In the side gearbox of a sewer crawler, an 8 mm wide idler gear with a 14 mm bore turns on a fixed, hardened and ground 10 mm pin, and this part is the bearing between them. The gear runs in the middle of a greased room 9.5 mm wide between two aluminium walls, and must not rub on either. At peak the two meshes push it with 870 N together, at 50 rpm; four a crawler make 800 a year.

The load is heavy but slow, so a plain bearing will do: 870 N over 10 × 9.3 mm is 9.4 MPa at 0.03 m/s. I turn it from phosphor bronze, which runs well on a hardened pin with grease, and bore it and part it off in one chucking.

The outside is 14.03 mm, a press fit in the gear. Pressing closes the bore by up to 0.03, so I bore it 10.07 and keep at least 0.04 of running play. One outer edge is chamfered by 0.4 to start it in the gear.

The length does a second job. At 9.3 mm the bush stands 0.65 out on each side of the gear and has 0.2 of end float in the room. Its bronze ends touch the walls, and the gear's steel faces never do.

The model, in build123d:

```python
"""Idler bush."""

from build123d import *

LEAD_IN = 0.4
PRESS = 0.03
BUSH_PLAY = 0.07
GEAR_IN = 50
GEAR_OUT = 59.5
IDLER_PIN = 10
IDLER_BUSH = 14


def outline(points, plane=Plane.XY, radius=0):
    with BuildSketch(plane) as sketch:
        with BuildLine():
            Polyline(*points, close=True)
        make_face()
        if radius:
            fillet(sketch.vertices(), radius)
    return sketch.sketch


def turn(*profile, mode=Mode.ADD):
    """Revolves a profile of (diameter, z) about z."""
    revolve(outline([(d / 2, z) for d, z in profile], Plane.XZ), Axis.Z, mode=mode)


def sleeve(bore, d, length):
    turn((bore, 0), (d - 2 * LEAD_IN, 0), (d, LEAD_IN), (d, length), (bore, length))


with BuildPart() as bush:
    sleeve(IDLER_PIN + BUSH_PLAY, IDLER_BUSH + PRESS, GEAR_OUT - GEAR_IN - 0.2)

result = bush.part
```
